- Centres a steel hub in the output bore of a gear reducer and keeps welding current from crossing between them.
- Datum: the hub's shoulder. Its spigot is 128.1 mm in diameter and 25 mm long from there.
- The reducer's face stands 3 mm from the shoulder, behind an insulating disc with a 138.4 mm bore. The reducer's bore is 138 mm.
- The hub, with this piece already on it, is pushed in from the front and must come out again for service.
- Screws in the hub's face carry the torque. This piece only locates, and bears the hub's weight during assembly.
- Grease and some warmth; only the low voltage of a welding return.
- Needed: 30 a year.

It has to insulate, hold a turned size and live in grease, so it is turned from phenolic laminate tube. It fills the gap between spigot and bore with a wall of 4.9 mm, and its 25 mm length covers the whole spigot, so no steel faces the reducer's bore uncovered.

The fits decide the rest. The bore is 128.0 mm on a 128.1 mm spigot, so the collar grips the hub and comes out with it. Pressing it on swells it by about that 0.1 mm. The outside is therefore turned to 137.78 mm and ends near 137.88, which leaves 0.12 mm of play in the reducer. Turned straight to 137.88 it would keep only 0.02 mm after pressing, and could jam. Chamfers of 1 mm at both ends, inside and out, lead it onto the spigot and into the bore.

CAD program (CadQuery, mm):

```python
"""Hub collar. The hub's shoulder lies at z = 168, and the spigot runs from there to +z, into the reducer."""

import cadquery as cq

PILOT_PLAY = 0.12
EDGE = 1.0

SHIM_T = 3
INSULATOR_T, COLLAR_WALL, COLLAR_GRIP = 3, 5, 0.1
HEAD_FACE = 100
FRONT_T = 30
WALL_BACK = HEAD_FACE + FRONT_T
SEAT_Z = WALL_BACK + SHIM_T
SEAT_T = 40
SPOT_FACE = 1
REDUCER_FACE = SEAT_Z + SEAT_T - SPOT_FACE
OUTPUT_BORE = 138
OUTPUT_FACE = REDUCER_FACE - 1
HUB_END, HUB_SPIGOT, HUB_SPIGOT_END = OUTPUT_FACE - INSULATOR_T, OUTPUT_BORE - 2 * COLLAR_WALL, OUTPUT_FACE + 22

result = (
    cq.Workplane("XY", origin=(0, 0, HUB_END))
    .circle((OUTPUT_BORE - PILOT_PLAY - COLLAR_GRIP) / 2)
    .circle(HUB_SPIGOT / 2)
    .extrude(HUB_SPIGOT_END - HUB_END)
    .edges("%CIRCLE")
    .chamfer(EDGE)
)
```
